A cable chain carries hoses and leads from a fixed base plate to a bridge that travels above it. Each end of the chain needs a post: one standing on the base plate, one hanging from the bridge.

- The facing surfaces are 42 mm apart. Each has two 3.4 mm holes, 12 mm apart along the travel.
- Both chain ends are centred 21 mm from either surface. Each end bracket is 4 mm thick and lies flat against the post's side, with two countersunk M3 holes 10 mm apart, one above the other.
- The post must clear the opposite surface by 5 mm.
- Chain drag: 20 N in any level direction.
- Yearly need: 200, two for each machine.

Since the chain's centre lies midway between the two surfaces, one post can serve upright and upside down. It is a 20 x 34 mm rectangle laser-cut from 7.9 mm aluminium 6061-T6 plate; only holes are machined afterwards.

Two M3 threads, 11 mm deep, enter the foot 12 mm apart, with about 2.5 mm of metal on each side in the plate's thickness. Two more M3 threads pass through the face at 16 and 26 mm height for the bracket. They lie on the centreline, between the foot's threads.

The 34 mm height leaves 8 mm to the opposite surface. A 20 N drag at 21 mm gives 420 N mm. At the foot, with both holes taken off, that is about 3 MPa across the plate's thin direction.

The model, in OpenSCAD:

```openscad
// Chain anchor. One stands on the base plate and one hangs under the bridge; each takes an end of the X chain.

$fn = 96;

PLATE_8 = 7.94;
BLOCK_H = 16;
CHAIN_PITCH = 10;
SPACER_H = 26;
STAGE_H = BLOCK_H + SPACER_H;
ANCHOR_W = 20;
ANCHOR_H = 34;
ANCHOR_PITCH = 12;
eps = 0.01;

// Holes of a screw's own diameter are tapped.
difference() {
    translate([-ANCHOR_W / 2, -PLATE_8 / 2, 0])
        cube([ANCHOR_W, PLATE_8, ANCHOR_H]);

    for (x = [-ANCHOR_PITCH / 2, ANCHOR_PITCH / 2])
        translate([x, 0, -eps])
            cylinder(d = 3, h = 11 + eps);

    for (z = [STAGE_H / 2 - CHAIN_PITCH / 2, STAGE_H / 2 + CHAIN_PITCH / 2])
        translate([0, 0, z])
            rotate([90, 0, 0])
                cylinder(d = 3, h = PLATE_8 + 2 * eps, center = true);
}
```
